- Keeps a crumb tray from tipping when it is drawn forward out of a food machine; one on each side wall.
- Datum: the wall's inner face; y from the machine's front; z from the counter.
- The tray's side rim is 1 mm sheet. It stands 1.5 to 2.5 mm from the wall and its top is at z 31.5. Pushed home, it runs from y -5 to 315.
- The tray slides on a floor whose front edge is at y 6.
- The 3 mm wall has 3.4 mm holes at z 36, y 60, 180 and 290; screws come from outside.
- A cross shaft passes above, its underside at z 55.
- Tray and front weigh about 1.2 kg. Drawn 250 mm, they lift each side with about 17 N.
- Crumbs, water, no grease.
- 1,600 a year.

The rim needs a smooth ceiling that slides dry and does not rust. A plain 8 mm square acetal strip gives that, and sawing it to length and drilling three holes is all the shaping it needs.

It is 265 mm long, from y 45 to 310, so it still covers the rear of the rim when the tray is drawn 250 mm. Its underside lies at z 32, 0.5 mm over the rim: enough to slide freely, too little for the tray to tip visibly. At 8 mm deep it reaches well past the rim, which ends 2.5 mm from the wall.

Three 2.3 mm pilot holes take 2.9 mm tapping screws through the wall. The 17 N is small for them. The holes lie on the strip's middle line, so the same piece fits either wall.

CAD program (OpenSCAD, mm):

```openscad
// Tray runner. Lies over the tray's side rim, so that the drawn tray cannot tip.

$fn = 96;

RUNNER = 8;
RUNNER_Y = [45, 310];
RUNNER_SCREWS = [for (y = [60, 180, 290]) [y, 36]];

eps = 0.01;

// Stands a drawing in (y, z) at x.
module across(x) {
    translate([x, 0, 0]) rotate([90, 0, 90]) children();
}

// Round cutters, to be subtracted.
module pierce(d, places, depth) {
    for (p = places)
        translate([p[0], p[1], -eps]) cylinder(d = d, h = depth + 2 * eps);
}

z = RUNNER_SCREWS[0][1];

difference() {
    translate([0, RUNNER_Y[0], z - RUNNER / 2])
        cube([RUNNER, RUNNER_Y[1] - RUNNER_Y[0], RUNNER]);
    across(0) pierce(2.3, RUNNER_SCREWS, RUNNER);
}
```
